We need the hub for the undriven front wheel of a small tracked robot, 80 a year. It turns on a fixed 25 mm axle at up to about 42 rpm, outdoors in mud and wet.

Measure from the axle's shoulder, outward. Two sealed 6005 bearings (25 × 47 × 12) sit on the axle, with their outermost faces at 0 and 32 mm. The wheel is a stack of three discs, 24 mm thick, and lies from 8 to 32 mm. Its bore is 60 mm, and it has four 9 mm holes on a 100 mm circle, through which M8 × 35 screws come from outboard. The hull's side is 20 mm inboard of the shoulder. Take 2.1 kN radially, 20 mm from the shoulder, for the moment when the whole robot rests on one front wheel.

The hub has to centre the wheel, take its screws and hold two bearings whose outer rings turn under load. I turn it from C45 bar, which gives good M8 threads in a thin flange.

The flange is 120 mm across and 8 mm thick, with four M8 threads on the 100 mm circle. It fills the space inboard of the wheel, so the screws pass 24 mm of wheel and engage the full 8. A 59.95 mm spigot, 24 mm long, centres the stack.

Each end has a bearing seat 12 mm deep, bored to 46.98 so that it grips the ring by 0.02 mm and the ring can't creep. Between them the bore narrows to 42 mm, which leaves a 2.5 mm shoulder for each ring. The load's plane at 20 mm falls between the bearing centres at 6 and 26 mm, so neither bearing is overhung. The wall round the seats is 6.5 mm.

The part in CadQuery (millimetres):

```python
"""Front hub. z runs outward from the hull's side, so the axle's shoulder lies at z = 20."""

import cadquery as cq

BEARINGS = {"7000": (10, 26, 8), "6002": (15, 32, 9), "7002": (15, 32, 9), "6202": (15, 35, 11), "6004": (20, 42, 12),
            "6005": (25, 47, 12), "6806": (30, 42, 7), "6809": (45, 58, 7)}  # bore, outside, width
RUN = 0.05
TIGHT = 0.02
EDGE = 0.5
WHEEL_WEB = 6
WHEEL_BORE, WHEEL_PCD, HUB_D, HUB_T = 60, 100, 120, 8
SPROCKET_T = 12
TRACK_H = 40
HUB_SPAN = (TRACK_H - SPROCKET_T / 2 - WHEEL_WEB - HUB_T, TRACK_H + SPROCKET_T / 2 + WHEEL_WEB)

_, d, w = BEARINGS["6005"]
SMALLEST = cq.selectors.RadiusNthSelector(0)

# Flange and wheel spigot
hub = (
    cq.Workplane("XY", origin=(0, 0, HUB_SPAN[0]))
    .circle(HUB_D / 2)
    .extrude(HUB_T)
    .edges("%CIRCLE")
    .chamfer(EDGE)
    .faces(">Z")
    .workplane()
    .circle((WHEEL_BORE - RUN) / 2)
    .extrude(HUB_SPAN[1] - HUB_SPAN[0] - HUB_T)
    .faces(">Z")
    .edges()
    .chamfer(EDGE)
)

# Two bearing seats with a shoulder between them
hub = (
    hub.faces(">Z")
    .workplane()
    .cboreHole(42, d - TIGHT, w)
    .faces("<Z")
    .workplane()
    .hole(d - TIGHT, w)
)
hub = hub.edges("%CIRCLE").edges(SMALLEST).chamfer(EDGE)
hub = hub.faces("<Z or >Z").edges(SMALLEST).chamfer(EDGE)

# Wheel bolts
hub = (
    hub.faces("<Z")
    .workplane()
    .polarArray(WHEEL_PCD / 2, 45, 360, 4)
    .hole(8, HUB_T)
)

result = hub
```
